On the outside of an engine stand's wall, a standard servo pulls a throttle wire, and one bracket must hold both the servo and the end of the wire's sheath. The datum is the servo's output axis where it crosses the wire's plane; the axis runs fore and aft, 31 mm out from the wall. The servo's body is 40 × 20 mm and stands upright, its middle 10.1 mm below the axis; about that middle it has M4 holes at 49.5 × 10 mm, and its ears seat 17.9 mm ahead of the datum. The wire rises vertically 21.5 mm outboard of the axis. Its sheath ends in an M6 adjuster with a 16 mm stem, whose tip is 28 mm above the axis. The wall has 4.2 mm holes 4.9 mm ahead of the datum, 18 mm below and 25 mm above it. A stalled servo pulls up to 125 N, with the throttle shut. It is splashed and shaken; 200 a year.

Servo and sheath end pull against each other, so holding both in one bracket keeps the wire's force out of the wall. A single piece of 2 mm 5052, laser cut, folded twice and deburred, does this.

The main face stands square to the wall and has a 40.9 × 20.5 mm window for the servo's body, with four 4.5 mm screw holes. A 22 mm foot lies along the wall and is riveted through two holes 43 mm apart.

At the top a tab, 20 mm wide and 28 mm long, folds back over the wire's line. Its 6.6 mm hole takes the adjuster, with a nut above and one below. The tab's top is 38 mm above the servo's axis, which leaves 8 mm of the stem below the tab.

The tab sets the thickness. At stall, 125 N × 17 mm / 13.3 mm³ gives 160 MPa at the fold. In 1.5 mm sheet it would be about 283 MPa, well beyond yield.

CAD program (CadQuery, mm):

```python
"""Servo post. Its origin is on the wall's face, level with the servo's axis, in the plane where the ears seat.
x points into the wall, y ahead, z up; the brief's datum lies at (-31, -17.9, 0)."""

import math
import cadquery as cq

THICK = 2
CLEAR = {3: 3.4, 4: 4.5, 5: 5.5, 6: 6.6}
RIVET_HOLE = 4.2
CORNER_R = 3
STAND_W = 190
LEVER = 24
SERVO_L = 40.4
SERVO_W = 20
SERVO_EAR_T = 2.5
SERVO_HOLES = (49.5, 10)
SERVO_AXIS = 10.1
SERVO_TIP = 15.4
SERVO_MID = SERVO_AXIS - SERVO_L / 2
HORN_TOP = SERVO_TIP + 1.5
BALL_W = 6
BALL_WASHER = 0.5
BALL_OFF = BALL_W / 2 + BALL_WASHER
THROTTLE_X, THROTTLE_Y, THROTTLE_Z, THROTTLE_SWING = -126, 387.5, 190, 75  # the servo's axis, and the plane of the Bowden wire
BOWDEN_OFF = LEVER * (1 + math.cos(math.radians(THROTTLE_SWING / 2))) / 2
THROTTLE_EAR_Y = THROTTLE_Y + BALL_OFF + HORN_TOP
POST_DOWN, POST_UP, POST_FOOT, POST_TAB, POST_RIVET_IN, POST_RIVET_Z = 43, 38, 22, (20, 28), 13, (172, 215)
POST_Y = THROTTLE_EAR_Y - SERVO_EAR_T
SIDES = (-1, 1)


def folded(plane, run, leg, t):
    """Section of sheet folded square. The outer faces meet at the plane's origin; run: flat along x before it; leg: along y after it."""
    return (
        cq.Workplane(plane)
        .moveTo(-run, 0)
        .lineTo(-2 * t, 0)
        .tangentArcPoint((0, 2 * t), relative=False)
        .lineTo(0, leg)
        .lineTo(-t, leg)
        .lineTo(-t, 2 * t)
        .tangentArcPoint((-2 * t, t), relative=False)
        .lineTo(-run, t)
        .close()
    )


POST_RIVETS = [(POST_Y - POST_RIVET_IN, z) for z in POST_RIVET_Z]
SERVO_BOLTS = [(SERVO_MID + k * SERVO_HOLES[0] / 2, s * SERVO_HOLES[1] / 2) for k in SIDES for s in SIDES]


def servo_window(plane, depth):
    """The cut-out and screw holes of a standard servo, about its output."""
    window = (
        cq.Workplane(plane)
        .center(SERVO_MID, 0)
        .rect(SERVO_L + 0.5, SERVO_W + 0.5)
        .extrude(depth)
        .edges("|Y")
        .fillet(1)
    )
    bolts = cq.Workplane(plane).pushPoints(SERVO_BOLTS).circle(CLEAR[4] / 2).extrude(depth)
    return window.union(bolts)


axis, (tab_w, tab_l) = THROTTLE_X + STAND_W / 2, POST_TAB
line = axis - BOWDEN_OFF

wall = (
    folded(cq.Plane((0, 0, -POST_DOWN), (0, 1, 0), (0, 0, 1)), POST_FOOT, tab_w / 2 - line, THICK)
    .extrude(POST_DOWN + POST_UP - 2 * THICK)
    .edges("|Y and <X and <Z")
    .fillet(CORNER_R)
)
tab = (
    folded(cq.Plane((line, 0, POST_UP), (0, 0, 1), (1, 0, 0)), 3 * THICK, tab_l, THICK)
    .extrude(tab_w / 2, both=True)
    .edges("|Z and <Y")
    .fillet(CORNER_R)
)
wire_hole = (
    cq.Workplane("XY", origin=(line, THROTTLE_Y - POST_Y, POST_UP))
    .circle(CLEAR[6] / 2)
    .extrude(-THICK)
)
rivet_holes = (
    cq.Workplane("YZ")
    .pushPoints([(y - POST_Y, z - THROTTLE_Z) for y, z in POST_RIVETS])
    .circle(RIVET_HOLE / 2)
    .extrude(-THICK)
)

result = (
    wall.union(tab)
    .cut(servo_window(cq.Plane((axis, 0, 0), (0, 0, 1), (0, -1, 0)), THICK))
    .cut(wire_hole)
    .cut(rivet_holes)
)
```
